Background: a powered glove moves each long finger through a stretch strip on its back. A separate panel covers the finger's pad and tip. Something has to join the two along the nail side.

Requirements, measured from the sleeve's mouth and from the strip's inner face:
- The strip is 20 mm wide and flat. It bends by a further 7.5° just after the mouth, runs straight for 14 mm, then bends by 25° over the last joint. Both bends have a radius of 54 mm at its inner face.
- The pad panel is 1 mm cloth. It comes up each side to 2.3 mm below the strip at the mouth and must be lapped from outside by at least 5 mm there.
- The finger with that cloth on it is 22 mm wide at most, once covered.
- The joint under it bends by up to 50° from straight and must not be hindered.
- Up to 13 N passes through when the hand is opened.
- 60 pieces a year.

This is a joining piece, so its outline follows from the seams. I make it from 1 mm stretch knit, which suits a moving joint, cut flat and sewn over a finger last.

At the mouth it is a shallow channel 22 mm wide that hangs 8 mm down from the strip. The pad panel's edge lies 2.3 mm below the strip, so the lap is 5.7 mm, room for two rows of stitches.

The lower edge is straight, while the finger curls down through it. The panel therefore gets shallower toward the tip and runs out about 39 mm from the mouth, over the last joint. Beyond that the pad panel alone goes round the fingertip under the strip, which keeps it thin. Its crown is fuller than a circle: at the mouth it keeps within 0.4 mm of the strip over the middle 10 mm, and can be sewn to it there without puckers. At the strip's edges it lies about 4 mm lower, so no row of stitches goes there.

The model, in CadQuery:

```python
"""Finger sleeve back.

X runs from the sleeve's mouth toward the fingertip, and Z from the strip toward the finger's pad, so down from the strip is +Z.
The bellows that move the finger lie in a row on the strip's outer side, held by mounts, of which the root mount is the one nearest the wrist.
At the mouth their centre line is z = 0, and the strip's inner face lies at z = 9.7.
"""

import math
import cadquery as cq

CLOTH = 1.5
LYCRA = 1
LEVER = 20  # from the bellows' centre line to the wearer's joint, which is the pivot
BELLOWS_STRAIGHT = 19  # length over a straight joint; 2 shorter, the folds lie on each other and end the extension
FINGER_BEND, THUMB_BEND = 25, 38  # each joint's curl as worn; the bellows are moulded with it
MOUNT_FOOT = 8.2
THROUGH_L = 14
SEAT = MOUNT_FOOT + CLOTH  # from the bellows' centre line to the strip's inner face
SLEEVES = {
    "finger": ([(1.7, 0, 22, 21.5), (2, 7, 22, 21), (2.5, 0, 22, 20.5), (3, 0, 22, 20), (3, 9, 21.5, 19.5)], 8),
    "little": ([(1, 1, 20.5, 20), (1, 11, 20.5, 19.5), (1.5, 0, 20.5, 19), (2, 0, 20.5, 19), (2, 8, 20, 18.5)], 8),
    "thumb": ([(0.85, 0, 23, 29), (1, 3, 23, 28.5), (1, 9, 23, 27.5), (1.1, 0, 23, 26.5), (1.4, 0, 23, 25), (1.7, 0, 22.5, 23.5), (2, 0, 22, 22), (2, 4, 21.5, 20.5), (2, 8, 21, 19)], 8),
}
SLEEVE_RUN_ON = 8  # of the last, behind the sleeve's mouth
SLEEVE_SEAM = {"finger": 8, "little": 7, "thumb": 9}  # from the strip to the back panel's edge, at the mouth


def bellows_length(bend):
    return BELLOWS_STRAIGHT + LEVER * math.radians(bend)


def curl(bend, share=1.0):
    """The move along that share of one bellows."""
    radius, angle = bellows_length(bend) / math.radians(bend), math.radians(bend * share)
    return cq.Location((radius * math.sin(angle), 0, radius * (1 - math.cos(angle))), (0, 1, 0), -bend * share)


def station(bend, passed, further=0):
    """The place on a digit after so many bellows, from its root mount's front face."""
    place, whole = cq.Location(), math.ceil(passed) - 1
    for _ in range(whole):
        place = place * curl(bend) * cq.Location((THROUGH_L, 0, 0))
    return place * curl(bend, passed - max(whole, 0)) * cq.Location((further, 0, 0))


def finger_section(width, depth, less):
    """Round toward the palm, fuller toward the strip, and fuller still inside the cloth, whose wall is even."""
    points = []
    for k in range(16):
        c, s = math.cos(k * math.pi / 8), math.sin(k * math.pi / 8)
        power = 2 / (2.1 if s > 0 else 2.9 + less / 7)
        points.append(cq.Vector(0, width / 2 * math.copysign(abs(round(c, 9)) ** power, c), depth / 2 * math.copysign(abs(round(s, 9)) ** power, s)))
    ring = cq.Edge.makeSpline(points, periodic=True, parameters=list(range(17)))
    middle = ring.paramAt(0.5)  # halfway along its length
    return cq.Wire.assembleEdges([ring.trim(0, middle), ring.trim(middle, 16)])


def finger_form(name, less, before):
    """A sleeve's outside, or its last if less is the cloth; the mouth lies in x = 0, and the form runs on behind it."""
    (rows, tip), bend = SLEEVES[name], THUMB_BEND if name == "thumb" else FINGER_BEND
    home = station(bend, *rows[0][:2]).inverse
    rings = [(home * station(bend, passed, further) * cq.Location((0, 0, SEAT + d / 2)), w - 2 * less, d - 2 * less) for passed, further, w, d in rows]
    last, w, d = rings[-1]
    rings[:0] = [(cq.Location((-before * share, 0, 0)) * rings[0][0], *rings[0][1:]) for share in (1, 0.5)]
    for angle in (25, 45, 62, 75, 84):
        a = math.radians(angle)
        rings.append((last * cq.Location(((tip - less) * math.sin(a), 0, 0)), w * math.cos(a), d * math.cos(a)))
    return cq.Solid.makeLoft([finger_section(w, d, less).moved(place) for place, w, d in rings])


name = "finger"

outside, inside = finger_form(name, 0, SLEEVE_RUN_ON), finger_form(name, LYCRA, SLEEVE_RUN_ON + 1)

# the back panel: ahead of the mouth, and from the strip to the seam
panel = cq.Workplane("XY").box(100, 60, SEAT + SLEEVE_SEAM[name], centered=(False, True, False))

result = cq.Workplane(obj=outside).cut(cq.Workplane(obj=inside)).intersect(panel)
```
